- Purpose: lets a child look at and reach the wiring in a toy robot's back without tools, and otherwise keeps the back closed.
- Datum: the pivot line, across the body.
- Side walls: inner faces 66 mm apart, 3 mm thick. Each has a round ear of 4.3 mm radius about the pivot, with a 4.4 mm hole. Below the ears the walls' rear edges lie 1.5 mm in front of the pivot line.
- Roof: underside 6 mm above the pivot, reaching 1.5 mm behind it.
- Fixed rear plate: upper edge 42.5 mm below the pivot, in line with the door.
- The walls close over the door from both sides during assembly.
- Moved by finger; it carries only its own weight.
- Yearly need: 20,000.

A separate hinge would add pieces and screws, so the door is its own hinge: one laser-cut plate of 3 mm plywood with a tab at each end of the pivot line.

The tabs are 2.6 mm high and as thick as the sheet. Over their corners they measure 4.0 mm, so they turn in the 4.4 mm holes. They end flush with the walls' outer faces, 72 mm over both.

Between the ears the plate is 65.5 mm wide, 0.25 mm clear of each wall. It reaches 5 mm above the pivot, and its corner swings at 5.2 mm, under the roof at 6. Below the ears it widens to 78 mm, and these wings stop on the walls' rear edges. The gaps to the ears and to the rear plate are 0.7 mm.

The door hangs from its top edge, so its weight shuts it and no spring is needed.

CAD program (CadQuery, mm):

```python
"""Rear door. A flap that hangs by two rectangular pivots; its wings lie on the rear edges of the walls.

The origin is level with the pivot line but on the door's outer face, T / 2 behind that line; y points up and z forward.
"""

import cadquery as cq

T = 3
PLAY = 0.25  # beside pieces that turn or only lie near
BODY_W = 78
INSIDE_W = 66
REAR_PLATE_H = 28.5
PIVOT_H = 71
PIVOT_W = 2.6
EAR_R = 4.3
DOOR_GAP = 0.7
DOOR_CORNER = 2.5

foot = REAR_PLATE_H + DOOR_GAP - PIVOT_H
door = (
    cq.Workplane("XY", origin=(0, foot, 0))
    .box(BODY_W, -foot - EAR_R - DOOR_GAP, T, centered=(True, False, False))
    .edges("|Z and >Y")
    .fillet(DOOR_CORNER)
    .union(cq.Workplane("XY").rect(INSIDE_W - 2 * PLAY, 2 * (EAR_R + DOOR_GAP)).extrude(T))
    .union(cq.Workplane("XY").rect(INSIDE_W + 2 * T, PIVOT_W).extrude(T))
)

result = door
```
